- Holds up the tail end of a robot's ball tray, at the deck's far edge. Two posts elsewhere carry the rest.
- Positions: y from the axle toward the tail; heights from the deck's top.
- Tray: its underside slopes. Over this part it is at 97.4 at y 147 and 97.0 at y 154, and the tray ends near y 155.
- Deck: ends at y 215. It has a slot along its edge from y 112 to 146, open to the outside, 5.1 wide and 5 deep.
- An 18 mm lead hole in the deck, centred at y 82, comes within 7 of the deck's edge.
- Load: a share of a card tray with 20 g of balls, plus knocks when the robot is handled.
- Quantity: one. Indoors.

The load is a few tenths of a newton, so sideways knocks decide the shape. A narrow post would have a short glue line at its foot. I spread the foot along the deck instead, from y 72 to 215.2, and let both ends slope up to the tray.

The top is only 7 mm long, from y 147 to 154. It is cut to the tray's own fall, 97.4 to 97.0 mm, so the tray rests along an edge and not on a corner. The tail end keeps an upright edge of 18 mm.

Plywood 5 mm thick fills the deck's slot and stays clear of the lead hole. A tenon 34 mm long and 4.5 mm deep places the wall along the deck and stops it inward while the glue sets. Outward the slot is open, so the wall's outer face is set flush with the deck's edge and taped there until the glue holds. The router leaves reliefs beside the tenon, so the shoulders sit flat on the deck. One flat outline, cut from one side, is all a single piece needs.

CAD program (build123d, mm):

```python
"""Side wall, drawn flat: x runs from the axle toward the tail, y is the height over the deck's top, z the thickness from the deck's edge inward.

TRAY_AT and DECK_TOP are measured from the floor under the axle's middle. In TRAY_AT and tray_height, x runs along the axle, away from this wall, and y toward the tail.
"""

import math
from build123d import *

PLY = 5  # as the sheet measures: the mortises follow it
ROUTER_R = 2  # inside corners of routed plywood
TENON_L = 4.5
LEAD_IN = 0.5
DECK_W, DECK_L, DECK_FRONT, DECK_TOP = 139.7, 311.2, -96, 52
SIDE_TENON = (112, 146)
SIDE_FRONT, SIDE_PEAK, SIDE_TAIL_H = 72, (147, 154), 18
TRAY_AT = (17.5, 32.5, 148.5)
TRAY_FALL_BACK, TRAY_FALL_SIDE = 3.5, 5.5  # toward the outlet, degrees


def tenon(span, length, relief=ROUTER_R):
    """On the sketch in hand, from its edge y = 0; a routed one has the cutter's reliefs in its shoulders."""
    (start, end), neck = span, length - math.copysign(LEAD_IN, length)
    corners = [(start, 0), (start, neck), (start + LEAD_IN, length), (end - LEAD_IN, length), (end, neck), (end, 0)]
    Polygon(*(corners if length < 0 else corners[::-1]), align=None)
    if relief:
        with Locations((start - relief, 0), (end + relief, 0)):
            Circle(relief, mode=Mode.SUBTRACT)


TRAY = Pos(TRAY_AT) * Rot(-TRAY_FALL_BACK, TRAY_FALL_SIDE, 0)


def way(place, x=0, y=0, z=0):
    return tuple((place * Pos(x, y, z)).position - place.position)


def tray_height(x, y):
    """Height of the tray's underside over the deck."""
    nx, ny, nz = way(TRAY, z=1)
    return TRAY_AT[2] - (nx * (x - TRAY_AT[0]) + ny * (y - TRAY_AT[1])) / nz - DECK_TOP


tail = DECK_FRONT + DECK_L
peak = [(y, tray_height(PLY - DECK_W / 2, y)) for y in SIDE_PEAK[::-1]]
with BuildPart() as wall:
    with BuildSketch():
        Polygon((SIDE_FRONT, 0), (tail, 0), (tail, SIDE_TAIL_H), *peak, align=None)
        tenon(SIDE_TENON, -TENON_L)
    extrude(amount=PLY)

result = wall.part
```
